Front wall of an outdoor control cabinet, IP54. Datum: the door's centre, x to the right, y up.

- Door: 526 x 512 mm, about 5 kg. Its foam seal presses on a band 13 mm wide, whose outer edge is 516 x 502 mm.
- Two hinges, each on two M4 screws: x = 274, y = ±159 and ±191.
- The lock's tongue turns behind the wall at y = 13, and reaches to x = -255.
- Side walls: outer faces at x = ±300; their 22 mm lips, with 4 mm outside radius, stand behind this wall.
- The floor's underside is at y = -281, the roof's at y = 279.
- A 550 mm rail for the door stay sits inside, from y = -254 to -224, and a switch bracket above the door opening.
- Fitters reach the controls through the doorway, so it should be as large as possible.
- 300 a year.

The seal decides the doorway. Its inner edge is 490 x 476 mm, and I cut the opening 486 x 472 mm, so the foam lies on steel everywhere with 2 mm to spare. The lock's tongue still catches 12 mm of wall.

What remains is a frame, 53 mm wide at the sides and 43 to 45 mm above and below. I leave it flat. The lips of the side walls, the floor's lip and the stay rail are welded behind it and give it the stiffness that folds would, at the sides and below. Above the doorway none of them backs it, and there the bare sheet is too weak. Soft foam presses with about 0.02 N/mm2, or 0.26 N per mm of seal; under that a flat strip of 43 x 2 mm, 486 mm long and held fast at both ends, would bow in by 6 to 7 mm. The foam eases as the strip gives way, and the two would settle at 3 to 4 mm. So in the middle the foam would keep only about 2 of the 5.5 mm by which the shut door squeezes it. Its lasting set and the sheet's unevenness would use that up, and IP54 would be missed.

So a stainless angle of 20 x 20 x 2 mm, 550 mm long, is spot-welded behind the top edge, with one leg under the roof. Its lower edge, at y = 259, clears the switch bracket by 2 mm. It makes the strip over a hundred times as stiff, so that it bends by less than 0.1 mm. The foam presses 34 mm below the angle's corner and also twists the strip, by about 0.016 rad, or 0.5 mm at the seal. The foam thus keeps about 5 of its 5.5 mm. Even if half of that goes in lasting set and 1 mm in unevenness, 1.5 mm is left, and the seal stays shut as IP54 needs.

The sheet itself is one laser cut in 2 mm stainless 304, which needs no paint after spot welding; the finished cabinet is pickled.

The sheet is 592 mm wide: it ends at x = ±296, where the lips' bends begin, and lies flat on them. It is 560 mm high, from floor to roof. Corners of the opening have a 6 mm radius. Four 4.5 mm holes take the hinge screws. Their 8 mm pan heads reach x = 278, just where a 22 mm lip of the side wall begins, so a small error in the fold would put a head on the lip. I therefore ask the side wall's designer to fold both upright lips 20 mm wide, not 22, which leaves 2 mm.

The model, in CadQuery, is of the sheet with its angle welded on:

```python
"""Cabinet front."""

import cadquery as cq


def shifted(places, by):
    return [(u + by[0], v + by[1]) for u, v in places]


CLEAR = {3: 3.4, 4: 4.5, 5: 5.5, 6: 6.6, 8: 9, 10: 11, 12: 13.5, 16: 17.5, 20: 22}
CAB_W = 600
CAB_Z = 48
CAB_TOP = 608
CAB_T = 2
CAB_H = CAB_TOP - CAB_Z
DOOR_W = 526
DOOR_H = 512
DOOR_Z = 329
DOOR_LAP = 20
HINGE_OFF = 9
HINGE_RISE = 175
HINGE_SCREWS = [(2, -16), (2, 16)]  # their heads need side wall lips of 20 mm at most
HEAD_ANGLE = (550, 20)  # behind the strip above the doorway: length, legs

WALL_MIDDLE = (0, (CAB_Z + CAB_TOP) / 2 - DOOR_Z)


def hinges_of(width):
    return [(width / 2 + HINGE_OFF, side * HINGE_RISE) for side in (-1, 1)]


def door_opening(width):
    opening = (
        cq.Workplane("XY")
        .rect(width - 2 * DOOR_LAP, DOOR_H - 2 * DOOR_LAP)
        .extrude(-CAB_T)
        .edges("|Z")
        .fillet(6)
    )
    screws = [place for hinge in hinges_of(width) for place in shifted(HINGE_SCREWS, hinge)]
    holes = cq.Workplane("XY").pushPoints(screws).circle(CLEAR[4] / 2).extrude(-CAB_T)
    return opening.union(holes)


def head_angle():
    """Spot-welded behind the top edge, so that the door's foam doesn't bow the strip; one leg lies under the roof."""
    length, leg = HEAD_ANGLE
    top, back = CAB_TOP - DOOR_Z, -CAB_T
    return (
        cq.Workplane("YZ", origin=(-length / 2, 0, 0))
        .polyline([
            (top, back), (top, back - leg), (top - CAB_T, back - leg),
            (top - CAB_T, back - CAB_T), (top - leg, back - CAB_T), (top - leg, back),
        ])
        .close()
        .extrude(length)
    )


wall = (
    cq.Workplane("XY")
    .center(*WALL_MIDDLE)
    .rect(CAB_W - 4 * CAB_T, CAB_H)
    .extrude(-CAB_T)
    .cut(door_opening(DOOR_W))
    .union(head_angle())
)

result = wall
```
